A charging station for warehouse vehicles, about 27 kg and 550 mm high, stands on two of these, 320 mm apart between centres, which keep its sheet-steel floor 25 mm off a concrete floor that is mopped. The space inside the cabinet's walls is 493 mm long, and the walls hang down to 20 mm over the ground, 18 mm outside each centre line. The site bolts the station down with M10 floor anchors from inside, so that a 200 N push at the top cannot tip it; 400 pieces a year.

A push of 200 N at 550 mm tries to lift one side with 200 × 550 / 320 = 344 N. That is little, so plain square bar will do, sawn to length, drilled and tapped.

The bar is 25 × 25 mm, which sets the floor's height directly. It is 480 mm long and stays behind the cabinet's walls, 5.5 mm inside them at the sides. Aluminium 6061 with a powder coat won't rust on a wet floor.

Two 11 mm holes, 170 mm to each side of the middle, take the anchors right through the bar and leave 7 mm of wall beside them. Further out, at 220 mm, two M6 threads hold the cabinet's floor. They are blind, 14 mm deep, so no mop water reaches the screws from below.

The part in build123d (millimetres):

```python
"""Plinth bar."""

from typing import NamedTuple
from build123d import *

PLINTH = 25
PLINTH_L = 480
PLINTH_SCREW_Y, ANCHOR_Y, ANCHOR_D = 220, 170, 11  # the anchors are the site's
PITCH = {3: 0.5, 4: 0.7, 5: 0.8, 6: 1, 8: 1.25, 10: 1.5, 16: 2}
SIDES = (1, -1)
UP = (0, 0, 1)
DOWN = (0, 0, -1)
STANDING = (Align.CENTER, Align.CENTER, Align.MIN)
CUT = Mode.SUBTRACT


def place(origin, z=UP, x=None):
    return Plane(origin=origin, x_dir=x, z_dir=z).location


class Holes(NamedTuple):
    """Like holes: their mouths, the way in, diameter and depth. A tapped hole has its thread's diameter and depth."""

    at: list
    along: tuple
    d: float
    depth: float
    tap: bool = False
    blind: bool = False
    sink: float = 0
    ream: bool = False

    @property
    def core(self):
        return round(self.d - PITCH[self.d] + 0.01, 1) if self.tap else self.d

    @property
    def drilled(self):
        return self.depth + (3 * PITCH[self.d] if self.tap and self.blind else 0)


def tapped(at, along, thread, depth, blind=False):
    return Holes(at, along, thread, depth, tap=True, blind=blind)


def drill(*patterns):
    for h in patterns:
        with Locations(*[place(p, h.along) for p in h.at]):
            Cylinder(h.d / 2, h.depth, align=STANDING, mode=CUT)
            if h.drilled > h.depth:
                Cylinder(h.core / 2, h.drilled, align=STANDING, mode=CUT)
            if h.sink:
                Cone(h.sink / 2, h.d / 2, (h.sink - h.d) / 2, align=STANDING, mode=CUT)


PLINTH_HOLES = [tapped([(0, s * PLINTH_SCREW_Y, PLINTH) for s in SIDES], DOWN, 6, 14, blind=True), Holes([(0, s * ANCHOR_Y, PLINTH) for s in SIDES], DOWN, ANCHOR_D, PLINTH)]

with BuildPart() as bar:
    Box(PLINTH, PLINTH_L, PLINTH, align=STANDING)
    drill(*PLINTH_HOLES)

result = bar.part
```
